This arm carries a drive wheel at one end and a castor at the other, and rocks under an indoor robot's base. One design should serve both sides: 1,000 a year.

All sizes are from the pivot axis. Two flanged bushes, 16 x 22 with 3 mm flanges, turn on a sleeve between lugs 36.4 apart. The wheel's shaft lies 94 behind at the same height: 16.9 in diameter, with horizontal flats 15 apart, gripped over 30 mm. A separate cap, 42 x 30, closes the grip from below at 8 under the axis, with four M6 on 29 along the arm by 18 across. The wheel must drop out downward.

The castor's bracket bolts to the outer side with two M8, 49 and 75 ahead. Rubber pads, 14 long and centred 71 ahead and behind, their faces 21.5 above the axis, must stop the arm at 4 degrees.

The tyre brings 210 N, 84 mm outboard, and 12 N m of torque. Floors get mopped.

The bush seats, the shaft's grip and the side faces must be true to each other, so I mill the arm from 6061-T6 and anodise it. With two 3 mm flanges in a 36.4 gap it is 30 wide, which leaves 0.4 of play.

The top is flat, 16 above the axis: at 4 degrees it meets the pads' far edges, 78 from the axis. With 32 of height, the 22 mm bore leaves two 5 mm webs. There 210 N x 94 mm plus 12 N m make 32 N m, 9 MPa in bending.

The shaft enters from below through a 17 mm slot, and its upper flat seats on the slot's roof. That roof is 8.5 thick; if it took the torque alone it would see about 33 MPa. Toward the heel the underside steps up to the cap's seat. Four M6 threads, 17 deep, hold the cap.

The nose's two M8 threads go right through and the arm is symmetrical across its width, so the same piece fits left and right.

The model, in build123d:

```python
"""Swing arm. One piece for both sides. The cap seats solid and closes the slot, and its set screws clamp the shaft's flats."""

from build123d import *

SIDES = (1, -1)  # left, right
PITCH = {3: 0.5, 4: 0.7, 5: 0.8, 6: 1, 8: 1.25}
TAP_DEPTH, DRILL_DEPTH = 17, 20  # for the cap's screws
ARM_W, ARM_H, ARM_L = 30, 32, 94
ARM_NOSE, ARM_HEEL, ARM_SLOPE, ARM_R, ARM_FILLET = 86, 116, (46, 70), 8, 9
BUSH = dict(bore=16, od=22, length=16, flange=28, lip=3)
LEAD_IN = 0.5
CAP_SCREWS = (18, 29)
CLAMP_GAP = 0.5
NOSE_SCREWS = [(y, 0) for y in (-49, -75)]  # two M8 hold the castor's bracket
SHAFT_FLATS = 15
SHAFT_SLOT = 17
CAP_Z = -SHAFT_FLATS / 2 - CLAMP_GAP
DOWN = (Align.CENTER, Align.CENTER, Align.MAX)


def grid(size, at=(0, 0)):
    """The corners of a rectangle."""
    return [(at[0] + s * size[0] / 2, at[1] + t * size[1] / 2) for s in SIDES for t in SIDES]


def holes(d, places, plane=Plane.XY, reach=10):
    """Holes through all that lies within reach of the plane."""
    with Locations(*[plane * Pos(*p) for p in places]):
        Cylinder(d / 2, 2 * reach, mode=Mode.SUBTRACT)


def tapped(d, places, plane, thread, drill):
    """Blind tapped holes that go down from the plane."""
    with Locations(*[plane * Pos(*p) for p in places]):
        Cylinder(d / 2, thread, align=DOWN, mode=Mode.SUBTRACT)
        Cylinder((d - PITCH[d]) / 2, drill, align=DOWN, mode=Mode.SUBTRACT)


def facing(origin, normal, x=(1, 0, 0)):
    return Plane(origin, x_dir=x, z_dir=normal)


def arm_outline():
    """Side view of the arm, about its pivot."""
    top = ARM_H / 2
    with BuildSketch(mode=Mode.PRIVATE) as side:
        Polygon((-ARM_NOSE, top), (-ARM_NOSE, -top), (ARM_SLOPE[0], -top), (ARM_SLOPE[1], CAP_Z), (ARM_HEEL, CAP_Z), (ARM_HEEL, top), align=None)
        fillet(side.vertices().filter_by(lambda v: abs(v.Y) > top - 0.01), ARM_R)
        fillet(side.vertices().filter_by(lambda v: abs(v.X - ARM_SLOPE[1]) < 0.01), ARM_FILLET)
    return side.face()


with BuildPart() as arm:
    extrude(Plane.YZ * arm_outline(), ARM_W / 2, both=True)
    with Locations((0, ARM_L, SHAFT_FLATS / 2)):
        Box(ARM_W, SHAFT_SLOT, ARM_H, align=DOWN, mode=Mode.SUBTRACT)
    tapped(6, grid(CAP_SCREWS), facing((0, ARM_L, CAP_Z), (0, 0, -1)), TAP_DEPTH, DRILL_DEPTH)
    holes(8, NOSE_SCREWS, Plane.YZ, ARM_W)  # tapped
    with Locations(*[facing((s * ARM_W / 2, 0, 0), (s, 0, 0), (0, 1, 0)) for s in SIDES]):  # H7 seat of the bushes
        CounterSinkHole(BUSH["od"] / 2, BUSH["od"] / 2 + LEAD_IN, ARM_W, 90)

result = arm.part
```
